We need the main body of a table clamp that holds an upright post for an arm support; 200 a year. Take the post's axis and the table top as datum, with y pointing onto the table.

- The table edge is at y = 19. The body may cover 100 x 50 mm of the top, over a 2 mm rubber pad.
- The 28 mm post sits in a slit plastic liner, 32 outside and 48 long. The liner has a 35 mm flange on top and a 32.8 mm snap barb at its lower end. The post must be gripped without play and may put 135 N m on the body.
- A separate jaw bolts to a flat face at y = 19 with two M8 screws at x = ±12. They sit 65 mm below the table top, or 95 for thick tops.
- Clamp screws in that jaw push up at y = 41 with 8.6 kN in all.

It is used indoors and wiped with disinfectant.

The clamp force bends the leg below the socket, so that section comes first. The force acts 28.5 mm from the middle of a leg 80 wide and 13 thick: 245 N m. Through the upper pair of M8 holes, 64 mm of width remains, and bending plus tension gives about 146 MPa. 6061-T6 yields at about 240.

The body is milled from solid and anodised. Its top plate is 12 thick and lies 43 mm onto the table.

The socket is bored 32 for the liner, with a 2 mm groove at the bottom for the barb. A 2 mm slit and an M8 screw close it. A 16 mm hole opposite the slit leaves walls of 3 and 5 mm, which let the socket close. The screw goes in from the table side, so it is tightened before the clamp is mounted.

The model, in CadQuery:

```python
"""Clamp body; z = 0 is its top face, 14 mm above the table top."""

import cadquery as cq

LEAD = 0.5  # lead-in of the socket's bore
CLEAR = {5: 5.5, 6: 6.6, 8: 9}
CLAMP_W, CLAMP_FRONT, CLAMP_BACK, CLAMP_NOSE = 80, -24, 19, 62
PLATE_T = 12
PLATE_R = 5
SOCKET_H, LEG_H, LEG_FRONT = 54, 119, 6
SLIT, FLOOR_HOLE = 2, 24
FLEX_AT, FLEX_D, FLEX_L = (-29, -4), 16, 44  # a hole opposite the slit lets the socket close
PINCH_X, PINCH_Z, PINCH_BORE, PINCH_SINK, PINCH_THREAD = 28, -26, 15, 8, 16
JAW_TOP = -57
JAW_SCREW_X = 12
JAW_SCREW_DROP = 22
JAW_STEP = 30
LINER_D = 32
LINER_L = 48
BARB_GROOVE = 33.4
BARB_SLOT = 2


def jaw_screws(drop):
    return [(x, JAW_TOP - JAW_SCREW_DROP - drop) for x in (-JAW_SCREW_X, JAW_SCREW_X)]


side = [(CLAMP_FRONT, 0), (CLAMP_NOSE, 0), (CLAMP_NOSE, -PLATE_T), (CLAMP_BACK, -PLATE_T), (CLAMP_BACK, -LEG_H), (LEG_FRONT, -LEG_H), (LEG_FRONT, -SOCKET_H), (CLAMP_FRONT, -SOCKET_H)]
body = (
    cq.Workplane("YZ")
    .polyline(side)
    .close()
    .extrude(CLAMP_W / 2, both=True)
    .edges("|Z and <Y")
    .fillet(2)
    .edges("|Z and >Y")
    .fillet(PLATE_R)
)

body = (
    body.copyWorkplane(cq.Workplane("XY"))
    .cskHole(LINER_D, LINER_D + 2 * LEAD, 90, LINER_L)
    .moveTo(0, 0)
    .hole(FLOOR_HOLE, SOCKET_H)
)
groove = cq.Workplane("XY", origin=(0, 0, -LINER_L)).circle(BARB_GROOVE / 2).extrude(BARB_SLOT)
flex = cq.Workplane("XY", origin=(*FLEX_AT, -SOCKET_H)).circle(FLEX_D / 2).extrude(FLEX_L)
slit = cq.Workplane("XY", origin=(0, 0, -SOCKET_H)).box(CLAMP_W / 2, SLIT, SOCKET_H, centered=(False, True, False))
body = body.cut(groove).cut(flex).cut(slit)

body = (
    body.copyWorkplane(cq.Workplane("XZ", origin=(0, CLAMP_BACK, 0)))
    .pushPoints([(PINCH_X, PINCH_Z)])
    .circle(PINCH_BORE / 2)
    .cutBlind(PINCH_SINK)
    .pushPoints([(PINCH_X, PINCH_Z)])
    .circle(CLEAR[8] / 2)
    .cutBlind(CLAMP_BACK)
    .pushPoints([(PINCH_X, PINCH_Z)])
    .circle(4)
    .cutBlind(CLAMP_BACK + SLIT / 2 + PINCH_THREAD + 2)
    .pushPoints(jaw_screws(0) + jaw_screws(JAW_STEP))
    .circle(4)
    .cutBlind(CLAMP_BACK - LEG_FRONT)
)

result = body
```
